Users push a bank card into one slot and take a receipt from another. You are designing the blue panel with both slots on the robot's curved front.

Measured from the robot's centre, at height 699 mm: the shell's outside is about 171 mm ahead in the middle and curves away to the sides. It is 4 mm thick and has two windows, 74 × 27 with 6 mm corners, centred 57 mm left and right. Two 2.6 mm holes, 103 mm left and right, take 2.2 mm screws from inside. The mouths of card reader and printer lie 139 mm ahead, behind the windows; keep a few millimetres off them, as they slide away to the rear.

Cards are 54 wide and 0.76 thick; paper is 58 wide. Fingers press on it, nothing more. Quantity: 100 a year.

The back must follow a doubly curved shell, and two chutes stick out of it. A mould for that doesn't pay at 100 a year, so it is sintered in PA12, smoothed and painted.

The panel is a rounded bar about 240 mm wide and 46 mm high that stands some 11 mm proud in the middle and fades out at the ends. Its back is the shell's own surface, 0.1 mm off.

Each chute is 70 × 21, which leaves 2 mm at the sides and 3 mm above and below in its window. It ends 143 mm ahead of centre, 4 mm short of the units. The passage is 61 × 4: 1.5 mm of play on each side of the paper. At the back a tapered funnel, 66 × 10, catches a card or receipt that comes out slightly off. In front a 62 × 15 recess makes room for fingertips. Blind pilot holes take the two screws, so none shows.

Panel and chutes are cut from one bar, which reaches back past the chutes' ends: the shell's form is taken out of it only around them. So each chute joins the panel all round and ends flush in its face. A plain block of one length wouldn't do. Toward the robot's middle the panel's back lies up to 172 mm ahead of centre, so a chute 24 mm long, to 167 mm ahead, would leave a gap of up to 5 mm open in the wall of the recess, where a card's corner can catch and spills can run in behind the shell. One of 30 mm, to 173 mm ahead, would close the gap but come through the panel's face at its outer end, where that lies only about 170 mm ahead.

The model, in FreeCAD:

```python
"""Slot panel."""

import math
import FreeCAD as App
import Part
from FreeCAD import Vector

SIDES = (-1, 1)  # left, right
HEM_Z = 188
WAIST_Z = 808
SKIRT_ROWS = [(HEM_Z, -268, 268, 268, 0, 2, 2), (189, -273, 273, 273, 0, 2, 2), (193, -278, 278, 278, 0, 2, 2), (200, -280, 280, 280, 0, 2, 2),
              (270, -274, 277, 276, 0, 2, 2), (345, -261, 269, 268, 0, 2.05, 2), (420, -245, 257, 259, 0, 2.15, 2), (500, -223, 241, 246, 0, 2.3, 2),
              (580, -194, 219, 227, 0, 2.4, 2), (640, -173, 200, 209, 0, 2.45, 2), (700, -166, 181, 189, 0, 2.5, 2), (740, -160, 168, 175, 0, 2.45, 2),
              (780, -147, 157, 161, 0, 2.25, 2), (797, -140, 151, 154, 0, 2.15, 2), (804, -135, 146, 149, 0, 2.1, 2), (807, -130, 141, 144, 0, 2.1, 2),
              (WAIST_Z, -125, 136, 139, 0, 2.1, 2)]
APRON_ROWS = [(HEM_Z, 36, 0), (345, 40, 0), (500, 45, 2), (610, 51, 4), (700, 56, 5), (760, 54, 4), (WAIST_Z, 48, 2)]  # height, angle of its edge, rise
SLOT_Z = 699
SLOT_PANEL_ROWS = [(-122, SLOT_Z, 9, -141, 7), (-119, SLOT_Z, 16, -142, 13), (-110, SLOT_Z, 22, -144, 18), (-95, SLOT_Z, 23, -149, 20), (-55, SLOT_Z, 23, -158, 20), (0, SLOT_Z, 23, -162, 20)]
PILOT = {2.2: 1.7, 2.9: 2.3}
SLOT_Y = 57
SLOT_MOUTH = (62, 15)
SLOT_CHUTE = (70, 21)
SLOT_SCREW_Y = 103
SLOT_PASSAGE, SLOT_FUNNEL, CHUTE_GAP = (61, 4), (66, 10), 4  # takes an ISO 7810 ID-1 card, 54 wide, and a 58 mm receipt
READER_FRONT = -139


def sin(angle):
    return math.sin(math.radians(angle))


def cos(angle):
    return math.cos(math.radians(angle))


def seat_on(body, point, outward):
    """The spot where a line through this point leaves a body, and the body's normal there."""
    inside = Part.makeLine(point, point + outward * 400).common(body)
    spot = max((v.Point for v in inside.Vertexes), key=lambda p: p.dot(outward))
    face = max(body.Faces, key=lambda f: f.Area)
    return spot, face.normalAt(*face.Surface.parameter(spot))


def eased(rows, count, crowd=0):
    """So many rows on curves that pass through the given ones and never overshoot them; crowd draws them toward the ends."""
    steps = [math.hypot(b[0] - a[0], max(abs(v - u) for u, v in zip(a[1:], b[1:]))) for a, b in zip(rows, rows[1:])]
    rates = [[(v - u) / h for u, v in zip(a, b)] for a, b, h in zip(rows, rows[1:], steps)]
    slopes = [rates[0], *([2 * p * q / (p + q) if p * q > 0 else 0 for p, q in zip(a, b)] for a, b in zip(rates, rates[1:])), rates[-1]]
    out = []
    for i in range(count):
        share = i / (count - 1)
        s, k = sum(steps) * (share - crowd * math.sin(2 * math.pi * share) / (2 * math.pi)), 0
        while k < len(steps) - 1 and s > steps[k]:
            s, k = s - steps[k], k + 1
        t, h = s / steps[k], steps[k]
        out.append([(1 + 2 * t) * (1 - t) ** 2 * a + t * (1 - t) ** 2 * h * p + t * t * (3 - 2 * t) * b + t * t * (t - 1) * h * q
                    for a, b, p, q in zip(rows[k], rows[k + 1], slopes[k], slopes[k + 1])])
    return out


def oval(row, angle, rise=0):
    """A point of a body's section, so many degrees round from its back."""
    z, front, back, half, widest, n_front, n_back = row
    c, s = cos(angle), sin(angle)
    depth, n = (back - widest, n_back) if c > 0 else (widest - front, n_front)
    r = (abs(c) ** n + abs(s) ** n) ** (-1 / n)
    return Vector(widest + (depth + rise) * r * c, (half + rise) * r * s, z)


def section(row, points=32):
    return [oval(row, 360 * k / points) for k in range(points)]


def limb_rings(rows, count, crowd=0, fullness=2):
    """Sections of a limb that lies along y."""
    return [[Vector(p.y + v, p.z, p.x) for p in section((z, u - a, u + a, b, u, fullness, fullness), 16)] for z, u, a, v, b in eased(rows, count, crowd)]


def inset(rings, wall):
    """The same sections, one wall thickness further in; the first and the last stay flat."""
    out = []
    for i, ring in enumerate(rings):
        below, above = rings[max(i - 1, 0)], rings[min(i + 1, len(rings) - 1)]
        along = [(ring[(k + 1) % len(ring)] - p).normalize() + (p - ring[k - 1]).normalize() for k, p in enumerate(ring)]
        moves = [way.cross(above[k] - below[k]).normalize() * -wall for k, way in enumerate(along)]
        if i in (0, len(rings) - 1):
            up = along[0].cross(along[len(ring) // 4]).normalize()
            mean = sum(move.dot(up) for move in moves) / len(moves)
            moves = [move + up * (mean - move.dot(up)) for move in moves]
        out.append([p + move for p, move in zip(ring, moves)])
    return out


def skin(rings, wall=0):
    """A smooth solid through the sections; with a wall, the room inside it."""
    middle, knots = rings[len(rings) // 2], [0.0]
    for a, b in zip(middle, middle[1:] + middle[:1]):
        knots.append(knots[-1] + (b - a).Length)
    wires = []
    for ring in (inset(rings, wall) if wall else rings):
        curve = Part.BSplineCurve()
        curve.interpolate(Points=ring, PeriodicFlag=True, Parameters=knots)
        wires.append(Part.Wire([curve.toShape()]))
    return Part.makeLoft(wires, True, False, False, 8)


def skirt_rings():
    """A bell, flatter in front, where the apron stands out from it by a soft step."""
    rings, apron = [], eased(APRON_ROWS, 400)
    for row in eased(SKIRT_ROWS, 36, 0.86):
        _, edge, rise = min(apron, key=lambda r: abs(r[0] - row[0]))
        half = [((edge - 7) * k / 6, rise) for k in range(7)] + [(edge - 3, 0.92 * rise), (edge, rise / 2), (edge + 3, 0.08 * rise)]
        half += [(edge + 7 + (173 - edge) * k / 15, 0) for k in range(16)]
        ring = [oval(row, 180 - a, r) for a, r in half[:0:-1]] + [oval(row, 180 + a, r) for a, r in half[:-1]]
        rings.append(ring[7:] + ring[:7])  # starts beside the door
    return rings


def skirt_body(wall=0):
    return skin(skirt_rings(), wall)


def rounded_rectangle(x, y, width, height, corner):
    """A wire across the x axis, centred on y and SLOT_Z."""
    w, h = width / 2 - corner, height / 2 - corner
    arcs = []
    for i, (j, k) in enumerate([(1, 1), (-1, 1), (-1, -1), (1, -1)]):
        arcs.append([Vector(x, y + j * w + corner * cos(a), SLOT_Z + k * h + corner * sin(a)) for a in (90 * i, 90 * i + 45, 90 * i + 90)])
    edges = []
    for arc, following in zip(arcs, arcs[1:] + arcs[:1]):
        edges.append(Part.Arc(*arc).toShape())
        edges.append(Part.LineSegment(arc[2], following[0]).toShape())
    return Part.Wire(edges)


def slot(x, y, size, corner, length):
    """A rounded bar that runs forward from x."""
    return Part.Face(rounded_rectangle(x, y, *size, corner)).extrude(Vector(-length, 0, 0))


rows = SLOT_PANEL_ROWS + [(-row[0], *row[1:]) for row in SLOT_PANEL_ROWS[-2::-1]]
back = READER_FRONT - CHUTE_GAP

# the skirt, open where the chutes stand, out through its surface
below = skirt_body(-0.1)
for side in SIDES:
    below = below.cut(slot(back, side * SLOT_Y, SLOT_CHUTE, 5, 30))

panel = skin(limb_rings(rows, 24, 0.8, 3.5))
panel = panel.cut(below)  # leaves the chutes in one piece with the panel, flush with its face
for size, corner, start, length in ((SLOT_MOUTH, 4, 21, 30), (SLOT_PASSAGE, 1, 0, 30)):
    for side in SIDES:
        panel = panel.cut(slot(back - start, side * SLOT_Y, size, corner, length))

# leads card and receipt in from the units behind
narrowing = 12 * math.tan(math.radians(16))
for side in SIDES:
    wide = rounded_rectangle(back, side * SLOT_Y, *SLOT_FUNNEL, 4)
    narrow = rounded_rectangle(back - 12, side * SLOT_Y, SLOT_FUNNEL[0] - 2 * narrowing, SLOT_FUNNEL[1] - 2 * narrowing, 4 - narrowing)
    panel = panel.cut(Part.makeLoft([wide, narrow], True, True))

# pilot holes, 6.5 to either side of the skirt's surface
skirt = skirt_body()
for side in SIDES:
    spot, normal = seat_on(skirt, Vector(0, side * SLOT_SCREW_Y, SLOT_Z), Vector(-1, 0, 0))
    panel = panel.cut(Part.makeCylinder(PILOT[2.2] / 2, 2 * 6.5, spot - normal * 6.5, normal))

result = panel
Part.show(result)
```
